This roller is the only thing that holds a toy spider to a window. The toy hangs head down and creeps down the pane at 10 to 50 mm/s, in small visible steps, as its weight turns the roller. The axle may bob by 1 mm at most, to keep the belly clear.

The roller sits on an acetal axle, 7 mm above the glass. Between two 5.4 mm collars, 12 mm apart, the axle has a 3.6 mm core with four ribs, 1 mm wide and 5 mm across. The roller works in a window 15 mm wide and 20 mm long, centred on the axle.

The toy weighs 0.118 to 0.137 N. It pulls the roller off the glass with up to 0.043 N. A thumb may press on it with 50 N. It must survive cleaning with tape or water and leave no mark. Make 300,000 a year.

Grip and brake are one property here: the surface must hold 0.043 N and still peel under the toy's weight. I choose a very soft, tacky SEBS gel, a TPE, injection moulded over the axle so that it locks round the ribs.

Six lobes give the steps. They have 2.4 mm radius and sit on a 4.6 mm radius, 14 mm over the tips. Between lobes the axle drops 7 − (4.6 × cos 30° + 2.4) = 0.6 mm, inside the 1 mm allowed. With two lobes on the glass, the weight levers the trailing one off with 0.118 × 6.4 / 4.6 = 0.16 N, about four times the holding load. The gel's tack has to fall between the two, and that needs testing on glass, as do marks.

The tread tapers 2° from its middle to both ends. That releases it from a mould parted at mid-tread and lets it run straight.

The model, in FreeCAD:

```python
"""Sticky roller."""

import math
import FreeCAD as App
import Part
from FreeCAD import Vector

ROLLER_D, ROLLER_W, ROLLER_EDGE = 14.0, 12.0, 0.5
ROLLER_DRAFT = 2.0  # from the middle to both ends, so that it runs straight
LOBES, LOBE_R, LOBE_BLEND = 6, 2.4, 0.6  # three lobes lie in the window
CORE_D = 3.6
KEYS, KEY_W, KEY_D = 4, 1.0, 5.0  # ribs that key the gel to the core


def core_solid():
    """The axle's ribbed core, which the gel is moulded round."""
    core = Part.makeCylinder(CORE_D / 2, ROLLER_W, Vector(-ROLLER_W / 2, 0, 0), Vector(1, 0, 0))
    ribs = []
    for i in range(KEYS):
        rib = Part.makeBox(ROLLER_W, KEY_D / 2, KEY_W, Vector(-ROLLER_W / 2, 0, -KEY_W / 2))
        ribs.append(rib.rotated(Vector(0, 0, 0), Vector(1, 0, 0), i * 360 / KEYS))
    return core.multiFuse(ribs).removeSplitter()


def tread_wire(x, inset):
    """The lobed outline at x, drawn in by inset."""
    def polar(r, angle):
        return Vector(x, r * math.cos(angle), r * math.sin(angle))

    pitch_r = ROLLER_D / 2 - LOBE_R
    half = math.pi / LOBES
    reach = LOBE_R + LOBE_BLEND  # from a lobe's centre to its blend's centre
    blend_pos = pitch_r * math.cos(half) + math.sqrt(reach**2 - (pitch_r * math.sin(half))**2)
    lobe_r, blend_r = LOBE_R - inset, LOBE_BLEND + inset

    def tangent_point(lobe_angle, blend_angle):
        centre = polar(pitch_r, lobe_angle)
        return centre + (polar(blend_pos, blend_angle) - centre) * (lobe_r / reach)

    edges = []
    for i in range(LOBES):
        a = math.radians(-90) + 2 * half * i
        start = tangent_point(a, a - half)
        end = tangent_point(a, a + half)
        following = tangent_point(a + 2 * half, a + half)
        edges.append(Part.Arc(start, polar(pitch_r + lobe_r, a), end).toShape())
        edges.append(Part.Arc(end, polar(blend_pos - blend_r, a + half), following).toShape())
    return Part.Wire(edges)


inset = ROLLER_W / 2 * math.tan(math.radians(ROLLER_DRAFT))
half_roller = Part.makeLoft([tread_wire(0, 0), tread_wire(ROLLER_W / 2, inset)], True, True)
end_edges = [e for e in half_roller.Edges if e.CenterOfMass.x > ROLLER_W / 2 - 0.01]
half_roller = half_roller.makeFillet(ROLLER_EDGE, end_edges)

roller = half_roller.fuse(half_roller.mirror(Vector(0, 0, 0), Vector(1, 0, 0))).removeSplitter()

result = roller.cut(core_solid())
Part.show(result)
```
